A round steel chamber rises through the deck of a wafer dryer without touching it, so that its cold does not frost the deck. Spilt alcohol must not run down the gap onto the wiring. This part closes the gap from below.

- Chamber: 178 mm across, with a 0.5 mm chamfer on its upper edge. It is pushed up through the part during assembly.
- Deck plate: flat underside, with a 180 mm hole round the same axis.
- Four pillars under the deck leave a free circle of 198 mm.
- Foam lagging, 196 mm across, is wound round the chamber straight below the part afterwards.
- A pressure transmitter sticks out of the chamber's wall, its axis 14 mm below the deck plate's underside. Its hexagon, 22 mm across flats, lies 91 to 101 mm from the chamber's axis.
- The chamber may sit 0.3 mm off centre.
- Its wall goes from -10 to 50 °C and back in each run.
- Ethanol, methanol and isopropanol, in small spills without pressure.
- The part must conduct little heat.
- 40 a year, with no money for a mould.

Rubber bridges a 1 mm gap without carrying much cold into the deck, and EPDM stands the three alcohols. I cut a flat ring by laser from 1 mm self-adhesive sheet, which needs neither mould nor die.

The outside is 196 mm. That gives a band 8 mm wide to stick under the deck and stays 1 mm clear of the pillars.

The inside is 176.6 mm, 1.4 mm less than the chamber, so the ring is stretched onto the wall and presses on it by 0.7 mm all round. If the chamber sits 0.3 mm off centre, 0.4 mm of that is left on the far side. Cooling by 60 K shrinks the steel by only 178 x 16e-6 x 60 = 0.17 mm on the diameter, so the grip also lasts through the cold part of a run.

Only the inner 1.7 mm of the ring is free of the plate. This narrow lip can give way as the chamber comes up through it, while the glued band stays in place. The chamfer alone doesn't lead the chamber in: it starts at 177 mm, 0.2 mm a side wider than the ring's hole. So the lip is wetted with soapy water and eased over the edge from above with a thin, blunt plastic blade.

The pressure transmitter sets the thickness. With a corner upward, the hexagon reaches 11 / cos 30° = 12.7 mm above its axis, which is 1.3 mm below the plate. It would dig 1.7 mm into a 3 mm ring, but passes 0.3 mm below this one, so the transmitter may be tightened to any angle. A notch in a thicker ring wouldn't do: the hexagon begins 91 mm from the chamber's axis, and at most 1 mm of glued band would be left beside the plate's hole. The lagging is wound right up to the ring, and so starts 2 mm higher than it would under 3 mm sheet.

The model, in CadQuery:

```python
"""Deck seal. Shuts the gap round the chamber against spilt alcohol."""

import cadquery as cq

CHAMBER_D = 178
CHAMBER_LAGGING_D = 196
DECK_SEAL_T = 1  # clears the pressure transmitter's hexagon, however it is turned
DECK_SEAL_GRIP = 1.4

d = CHAMBER_LAGGING_D
inside = CHAMBER_D - DECK_SEAL_GRIP
length = DECK_SEAL_T

result = cq.Workplane("XY").circle(d / 2).circle(inside / 2).extrude(length)
```
